Two of these drive each counter-clockwise rotor of a 90 kg spraying drone, which gives 250 N at 2,300 rpm.

- Datum: the blade's pivot, 40 mm from the rotor axis; x points to the tip.
- At the pivot an 18 mm bush, 12 mm long, turns on a steel post between two flat washers 36 mm across. The blade folds by hand, 95° each way.
- A neighbouring rotor limits the tip to x = 660.
- Inside lies a finished core of PA6-GF30: a 4.4 mm plate, 36 mm wide, round the eye, then a strip 4.2 mm thick or less as far as x = 540. Pips on it reach the outer surface.
- No wall round that core may exceed 4.5 mm.
- Sun, rain, spray chemicals and grit.
- 160,000 a year.

I mould the blade over its core in the same glass-filled nylon, so that the two shots bond. The tip goes to x = 646, for a 1,372 mm rotor.

The pull settles the root. A 250 g blade with its centre of mass 271 mm from the axis pulls 0.25 × 0.271 × 241² = 3.9 kN. An eye 42 mm wide and 12 mm thick keeps (42 - 18) × 12 = 288 mm² beside the bush, so 14 MPa. Its faces run flat between the washers.

The chord grows to 80 mm at x = 180 and narrows outward, since the outer part moves fastest. The pitch falls from 19° near the root to 7° at the tip for the same reason. Thickness drops from 10 mm inboard to 2 mm at the tip, which keeps the pull down. The section has a full nose and a thin tail. That holds the mass forward against flutter, and keeps the tail behind the core within the wall limit. The bond and the flutter speed need a spin test.

CAD program (CadQuery, mm):

```python
"""Blade CCW."""

from math import radians, sqrt, tan
import cadquery as cq

BLADE_ROOT = (42, 12)
BLADE_BUSH = 18
BLADE = [(26, 20.2, -20.2, 0, 11.6, 0), (45, 19, -20.5, 2, 11, 0), (65, 19, -24, 7, 10.5, 0), (95, 22, -35, 15, 10, 1), (130, 26, -47, 19, 10, 2), (180, 28, -52, 18, 9.6, 4),
         (250, 27, -48, 15, 8.8, 7), (340, 23, -40, 12, 7.4, 12), (440, 19, -31, 10, 5.8, 18), (540, 15, -24, 8, 4.2, 24), (610, 11, -20, 7, 3, 29), (646, 4, -18, 7, 2, 32)]
SPAR = [(0.08, 0.92), (0.08, 0.92), (0.07, 0.86), (0.05, 0.68), (0.04, 0.67), (0.04, 0.66), (0.04, 0.63), (0.05, 0.57), (0.07, 0.48), (0.14, 0.34)]  # its share of the chord at each station
SPAR_T, SPAR_RIM, SPAR_PIP = (1.1, 4.2), 3, 2.5  # thinnest and thickest; the skin round its eye; pips that centre it in the second mould
SIDES = (-1, 1)


def slope(angle):
    return tan(radians(angle))


CHORD, SPAR_CHORD = [0, 0.04, 0.12, 0.3, 0.5, 0.75, 1], [0, 0.2, 0.45, 0.7, 1]
FULLNESS = [0, 0.55, 0.9, 1, 0.66, 0.24, 0]  # a full nose and a thin tail keep the mass forward, against flutter
BLADE_EDGE, BLADE_CAMBER, BLADE_GATE = 1.0, 0.04, 0.5 - BLADE_ROOT[0] / 2  # the gate lies on a flat behind the eye
SPAR_GATE = (4, 3)
BLADE_EYE = BLADE_BUSH - 0.05


def blade_section(station, c, spin):
    """A point of the camber line at this share of the chord, and the thickness there."""
    x, nose, tail, angle, thick, rise = station
    camber, edge, y = BLADE_CAMBER * (nose - tail) * min(1, angle / 12), max(BLADE_EDGE, 13 - x / 7), nose + (tail - nose) * c
    k = min(sum(share <= c for share in CHORD), len(CHORD) - 1)
    full = FULLNESS[k - 1] + (FULLNESS[k] - FULLNESS[k - 1]) * (c - CHORD[k - 1]) / (CHORD[k] - CHORD[k - 1])
    return cq.Vector(x, spin * y, rise + y * slope(angle) + 4 * camber * c * (1 - c)), edge + (thick - edge) * full


def blade_line(station, face, spin):
    """Points of a section from nose to tail: face 1 is the upper side, -1 the lower, 0 the camber line."""
    return [at + cq.Vector(0, 0, face * thick / 2) for at, thick in (blade_section(station, c, spin) for c in CHORD)]


def spar_line(station, share, face, spin):
    points = (blade_section(station, share[0] + (share[1] - share[0]) * c, spin) for c in SPAR_CHORD)
    return [at + cq.Vector(0, 0, face * min(max(thick / 2 - 1.1, SPAR_T[0]), SPAR_T[1]) / 2) for at, thick in points]


def aerofoil(lower, upper, shares):
    return cq.Wire.assembleEdges([
        cq.Edge.makeSpline(upper, parameters=shares),
        cq.Edge.makeLine(upper[-1], lower[-1]),
        cq.Edge.makeSpline(lower, parameters=shares),
        cq.Edge.makeLine(lower[0], upper[0]),
    ])


def blade_root(inset, half_height):
    r, long, flat = BLADE_ROOT[0] / 2 - inset, BLADE[0][0] + 1, BLADE_GATE + inset
    y, d = sqrt(r**2 - flat**2), r / sqrt(2)
    return (
        cq.Workplane("XY")
        .moveTo(flat, -y)
        .threePointArc((-d, -d), (0, -r))
        .lineTo(long, -r)
        .lineTo(long, r)
        .lineTo(0, r)
        .threePointArc((-d, d), (flat, y))
        .close()
        .extrude(half_height, taper=1)
        .mirror("XY", union=True)
    )


def blade_form(spin):
    sections = [aerofoil(*[blade_line(station, face, spin) for face in SIDES], CHORD) for station in BLADE]
    return blade_root(0, BLADE_ROOT[1] / 2).union(cq.Workplane(obj=cq.Solid.makeLoft(sections)))


def spar_form(spin):
    """Its pips stand past the blade's faces."""
    rows = [*[(station, share, c) for station, share in zip(BLADE[3:], SPAR[3:-1]) for c in (0.2, 0.8)], (BLADE[len(SPAR) - 1], SPAR[-1], 0.5)]
    centres = [blade_section(station, start + (end - start) * c, spin)[0] + cq.Vector(-3, 0, 0) for station, (start, end), c in rows]
    pips = cq.Workplane("XY").pushPoints([p.toTuple() for p in centres]).cylinder(14, SPAR_PIP / 2, combine=False)
    sections = [aerofoil(*[spar_line(station, share, face, spin) for face in SIDES], SPAR_CHORD) for station, share in zip(BLADE, SPAR)]
    return (
        blade_root(SPAR_RIM, SPAR_T[1] / 2 + 0.1)
        .union(cq.Workplane(obj=cq.Solid.makeLoft(sections, True)))
        .union(pips)
    )


def spar_scar():
    """What is left of the spar's gate; the skin covers it."""
    return cq.Workplane("YZ", origin=(BLADE_GATE + SPAR_RIM - 0.12, 0, 0)).rect(*SPAR_GATE).extrude(1.12)


def whole_blade(spin):
    eye = cq.Workplane("XY").circle(BLADE_EYE / 2).extrude(BLADE_ROOT[1] / 2 + 1, both=True)
    return blade_form(spin).cut(eye)


spin = 1

result = whole_blade(spin).cut(spar_form(spin)).cut(spar_scar())
```
